- Holds the driven end of a lift's ball screw and takes all its thrust: 2 kN, pulling away from the motor.
- Datum: the block's motor-side face and the screw's axis, 36.5 mm above a base plate.
- Two angular contact bearings, each 28 mm outside and 8 wide, go in from the motor side. A 56 × 38 mm retainer with four M4 screws at ±21 and ±12 closes them in.
- Plate: holes for M8 screws at ±40 across, 9 and 35 mm from the face; two 6 mm dowels at ±20, 11 mm from the face, standing 7 mm proud.
- Beyond the block a guide carriage, 60 wide and 16 high, comes up to 25 mm from the face. A crosshead 168 mm wide rides on it and comes up to 37 mm.
- 200 a year.

The thrust acts 36.5 mm above the plate and tries to tip the block towards the carriage with 73 N m. A foot as short as the 22 mm wall would give the screws little lever, and the carriage blocks a longer one in the middle. So the foot runs on as two toes, one each side of the carriage. They are 63 mm apart for its 60 mm width, and 14 mm high, which passes 2 mm under the crosshead. The foot is then 44 mm long, and the rear screws hold at 35 mm from the toes' tips, with about 1 kN each.

The bearings sit 16 mm deep against a shoulder on the carriage side, so solid metal takes the pull and the retainer only closes the seat.

I mill it from 6061 bar, since bore and foot must agree in height. One dowel enters a reamed hole and the other a slot, so their spacing can't jam.

The model, in CadQuery:

```python
"""Fixed bearing block. Two toes reach along the guide, so that the screw's pull can't tilt it.

The origin is on the screw's axis at the motor-side face; z runs along the screw toward the carriage, and y points up from the plate.
"""

import cadquery as cq

PITCH = {3: 0.5, 4: 0.7, 5: 0.8, 6: 1, 8: 1.25, 10: 1.5}  # ISO 261 coarse
LEAD_IN = 0.5
DOWEL_D = 6
DOWEL_SEAT = 9
DOWEL_SLOT = 8
TOP_Z = 194
TOP_T = 10
LIFT_BASE_Z = TOP_Z + TOP_T
SCREW_Z = 240.5
RETAINER_THREAD = 11
FIXED_T = 22
BLOCK_H = 57
FIXED_BEARING = (12, 28, 8)
RETAINER = (3, 56, 38)
RETAINER_SCREW = (21, 12)
FIXED_FOOT = (98, 44, 14)
FIXED_FORK = 63
FIXED_SCREW = (40, 13)
FIXED_DOWEL_Y = 20
SHOULDER = 2

AXIS_H = SCREW_Z - LIFT_BASE_Z

width, length, height = FIXED_FOOT

# Pedestal
half = [
    (width / 2, -AXIS_H),
    (width / 2, height - AXIS_H),
    (RETAINER[1] / 2, height - AXIS_H),
    (RETAINER[1] / 2, BLOCK_H - AXIS_H),
]
part = (
    cq.Workplane("XY")
    .polyline(half + [(-x, y) for x, y in half[::-1]])
    .close()
    .extrude(FIXED_T)
    .edges("|Z and >Y")
    .fillet(6)
    .edges("|Z")
    .filter(lambda e: abs(e.Center().x) < FIXED_FORK / 2 and e.Center().y < 0)
    .fillet(11)
)

# Toes
toe_x = (width + FIXED_FORK) / 4
toes = (
    cq.Workplane("XY", origin=(0, height / 2 - AXIS_H, FIXED_T))
    .pushPoints([(-toe_x, 0), (toe_x, 0)])
    .rect((width - FIXED_FORK) / 2, height)
    .extrude(length - FIXED_T)
)
part = part.union(toes)

# Bearing seat
seat_r = FIXED_BEARING[1] / 2
seat_depth = 2 * FIXED_BEARING[2]
seat = (
    cq.Workplane("XZ")
    .polyline([
        (0, 0),
        (seat_r + LEAD_IN, 0),
        (seat_r, LEAD_IN),
        (seat_r, seat_depth),
        (seat_r - SHOULDER, seat_depth),
        (seat_r - SHOULDER, FIXED_T),
        (0, FIXED_T),
    ])
    .close()
    .revolve(360, (0, 0, 0), (0, 1, 0))
)
part = part.cut(seat)

# Screw holes in the foot
foot = cq.Workplane("XZ", origin=(0, -AXIS_H, 0))
part = part.cut(
    foot.center(0, length / 2)
    .rarray(2 * FIXED_SCREW[0], 2 * FIXED_SCREW[1], 2, 2)
    .circle(8 / 2)
    .extrude(-2 * height)
)

# A reamed hole and a milled slot in the pedestal's foot
dowel_hole = (
    cq.Workplane("XY", origin=(FIXED_DOWEL_Y, -AXIS_H, FIXED_T / 2))
    .polyline([(0, 0), (DOWEL_D / 2, 0), (DOWEL_D / 2, DOWEL_SEAT), (0, DOWEL_SEAT + 0.3 * DOWEL_D)])
    .close()
    .revolve(360, (0, 0, 0), (0, 1, 0))
)
dowel_slot = (
    foot.center(-FIXED_DOWEL_Y, FIXED_T / 2)
    .slot2D(DOWEL_SLOT, DOWEL_D)
    .extrude(-DOWEL_SEAT)
)
part = part.cut(dowel_hole).cut(dowel_slot)

# Retainer screws
retainer_screws = cq.Workplane("XY").rarray(2 * RETAINER_SCREW[0], 2 * RETAINER_SCREW[1], 2, 2)
part = part.cut(retainer_screws.circle((4 - PITCH[4]) / 2).extrude(FIXED_T))
part = part.cut(retainer_screws.circle(4 / 2).extrude(RETAINER_THREAD))

result = part
```
